- Job: connect five separate air lines of a therapy glove to its table unit, through one hand-operated plug.
- Datum: mouth plane and centre; depth runs into the unit.
- Plug nose: 38 x 11.5 mm, 8 mm long, corners R4. Five 4.8 mm spigots at 7 mm pitch reach 14 mm deep. Each has a 3.5 x 1 mm O-ring on a 3.6 mm seat, centred 12.3 mm deep.
- Plug latches: a barb 9 mm wide and 0.8 mm high on each broad face, catching at 2.4 mm.
- The plug's upper broad face has a keyway 3.2 mm wide and 2 mm deep, 10.5 mm left of centre as one looks into the mouth. A reversed plug must not enter.
- Unit wall: window 42.2 x 15.7 mm, corners R6.1. Two screw bosses lie 13 mm deep, 26 mm to each side, their faces 1.2 mm above the centre plane; 2.9 mm screws come from below.
- Inside, five silicone tubes, 2.5 mm bore.
- 120 kPa and vacuum; 20 N tug on the plug.
- 20,000 a year.

The seals decide the bores. They are 5.1 mm at the inner end and open by 0.6° a side, so at the O-ring the bore is 5.14 mm. That leaves 0.77 mm for a 1 mm cord, a squeeze of about 23%. A lead-in at each bore lets the ring enter uncut.

The pocket gives the nose 0.2 mm a side at its floor, and a 30° mouth guides a one-handed user. A 2 mm key stops a reversed plug. Windows through both broad walls catch the barbs: 120 kPa on five bores pushes with 12 N, and the tug adds 20 N.

I mould it in ABS. Pins form the bores and run on through the 8 mm barbs, two jaws form the barbs' outsides, and slides pierce latch windows and ears. The five seal housings are 7.6 mm across at 7 mm pitch, so they merge into one stiff block. Two 2.2 mm ears carry the screws.

The model, in CadQuery:

```python
"""Air socket. The origin is the centre of the mouth; Z runs into the unit and Y is up."""

import math
import cadquery as cq

DRAFT = 1
FINE_DRAFT = 0.6
DIGITS = ("thumb", "index", "middle", "ring", "little")
BARB_LENGTH, BARB_D, BARB_BEAD, BARB_BORE = 8, 3.6, 4, 1.4  # takes the silicone tube, 2.5 mm bore
AIR_PITCH = 7
PLUG_GRIP = (46, 15, 27)
PLUG_NOSE = (38, 11.5, 8)
PLUG_CORNER = 4
PLUG_KEY = (2.4, 2, 10.5)
MOUTH_LEAD = 1.2
LEAD_ANGLE = 30
LATCH = (9, 9, 31.5)
LATCH_CATCH = 29.4
SPIGOT_LENGTH = 6
SCREW_HOLE = 3.2
SOCKET_WALL = 1.8
SOCKET_FIT = 0.2
SOCKET_BORE = 5.1
SOCKET_EAR, SOCKET_SCREW = 2.2, (13, 26)  # screws: behind the mouth, to each side


def lean(height, draft=DRAFT):
    return abs(height) * math.tan(math.radians(draft))


def cone(d0, d1, z0, z1):
    """A round pin along Z, d0 across at z0 and d1 at z1."""
    return (
        cq.Workplane("XZ")
        .polyline([(0, z0), (d0 / 2, z0), (d1 / 2, z1), (0, z1)])
        .close()
        .revolve(360, (0, 0, 0), (0, 1, 0))
    )


def post(d, root, end):
    """A drafted post or core pin, d across at its free end."""
    return cone(d + 2 * lean(end - root, FINE_DRAFT), d, root, end)


def rib(length, width, root, end):
    """A drafted rib, of those sizes at its free edge."""
    grow = 2 * lean(end - root, FINE_DRAFT)
    return (
        cq.Workplane("XY", origin=(0, 0, root))
        .rect(length + grow, width + grow)
        .workplane(offset=end - root)
        .rect(length, width)
        .loft(ruled=True)
    )


def barb(length=BARB_LENGTH):
    """A hose barb that stands on Z = 0."""
    return (
        cq.Workplane("XZ")
        .polyline([(0, -0.5), (BARB_BEAD / 2, -0.5), (BARB_D / 2, length - 3.4), (BARB_BEAD / 2, length - 3), (BARB_D / 2 - 0.1, length), (0, length)])
        .close()
        .revolve(360, (0, 0, 0), (0, 1, 0))
    )


def barb_bore(root, end):
    return cone(BARB_BORE + 2 * lean(end - root, FINE_DRAFT), BARB_BORE, root, end)


def rounded(size, corner, inset, z):
    """A rectangle with round corners at height z, drawn in by inset."""
    return (
        cq.Sketch()
        .rect(size[0] - 2 * inset, size[1] - 2 * inset)
        .vertices()
        .fillet(corner - inset)
        .moved(cq.Location(cq.Vector(0, 0, z)))
    )


def tray(size, corner, root, end, inset=0):
    """A drafted block with round corners, of that size at root."""
    return (
        cq.Workplane("XY")
        .placeSketch(
            rounded(size, corner, inset, root),
            rounded(size, corner, inset + lean(end - root), end),
        )
        .loft(ruled=True)
    )


def row(count, pitch):
    return [pitch * (k - (count - 1) / 2) for k in range(count)]


AIR_ROW = [(x, 0) for x in row(len(DIGITS), AIR_PITCH)]


def lead(length):
    return length * math.tan(math.radians(LEAD_ANGLE))


def plug_key(root, end):
    """A rib in the socket: a plug that is the wrong way round butts on its square end."""
    width, height, x = PLUG_KEY
    return rib(width, height + 1, root, end).translate((x, PLUG_NOSE[1] / 2 + SOCKET_FIT + 0.5 - height / 2, 0))


SOCKET_MOUTH = (PLUG_NOSE[0] + 2 * (SOCKET_FIT + SOCKET_WALL), PLUG_NOSE[1] + 2 * (SOCKET_FIT + SOCKET_WALL))
SOCKET_CORNER = PLUG_CORNER + SOCKET_FIT + SOCKET_WALL
SOCKET_BACK = PLUG_NOSE[2] + SOCKET_WALL
SOCKET_END = PLUG_NOSE[2] + SPIGOT_LENGTH + 2


def ear_holes(reach):
    behind, aside = SOCKET_SCREW
    return (
        cq.Workplane("XZ")
        .pushPoints([(-aside, behind), (aside, behind)])
        .circle(SCREW_HOLE / 2)
        .extrude(reach, both=True)
    )


def latch_window(side, reach=SOCKET_MOUTH[1]):
    """Where a barb of the plug catches."""
    start, end = LATCH_CATCH - PLUG_GRIP[2] - SOCKET_FIT, LATCH[2] - PLUG_GRIP[2] + 0.5
    return (
        cq.Workplane("XY", origin=(0, side * (PLUG_NOSE[1] + reach) / 2, start))
        .box(LATCH[0] + 1, reach, end - start, centered=(True, True, False))
    )


aside = SOCKET_SCREW[1]
socket = tray(SOCKET_MOUTH, SOCKET_CORNER, PLUG_NOSE[2], 0).union(
    tray(SOCKET_MOUTH, SOCKET_CORNER, PLUG_NOSE[2], SOCKET_BACK)
)
for x, y in AIR_ROW:
    socket = socket.union(post(AIR_PITCH + 0.6, SOCKET_BACK - 1, SOCKET_END).translate((x, y, 0)))
for side in (-1, 1):
    socket = socket.union(rib(13, SOCKET_EAR, PLUG_NOSE[2], SOCKET_END).translate((side * (aside - 2.5), 0, 0)))
socket = socket.cut(ear_holes(SOCKET_EAR))

socket = socket.cut(
    tray([size + 2 * lean(PLUG_NOSE[2]) for size in SOCKET_MOUTH], SOCKET_CORNER, 0, PLUG_NOSE[2], SOCKET_WALL)
)
mouth_lead = (
    cq.Workplane("XY")
    .placeSketch(
        rounded(SOCKET_MOUTH, SOCKET_CORNER, SOCKET_WALL - lean(PLUG_NOSE[2]) - lead(MOUTH_LEAD), 0),
        rounded(SOCKET_MOUTH, SOCKET_CORNER, SOCKET_WALL - lean(PLUG_NOSE[2]) + lead(MOUTH_LEAD), 2 * MOUTH_LEAD),
    )
    .loft(ruled=True)
)
socket = socket.cut(mouth_lead).union(plug_key(PLUG_NOSE[2] + 0.5, MOUTH_LEAD + 0.3))
for side in (-1, 1):
    socket = socket.cut(latch_window(side))

for x, y in AIR_ROW:
    socket = (
        socket.union(barb().translate((x, y, SOCKET_END)))
        .cut(post(SOCKET_BORE, PLUG_NOSE[2], SOCKET_END - 1.6).translate((x, y, 0)))
        .cut(cone(SOCKET_BORE + 1, SOCKET_BORE, PLUG_NOSE[2], PLUG_NOSE[2] + 0.8).translate((x, y, 0)))
        .cut(barb_bore(SOCKET_END - 2, SOCKET_END + BARB_LENGTH).translate((x, y, 0)))
    )

result = socket
```
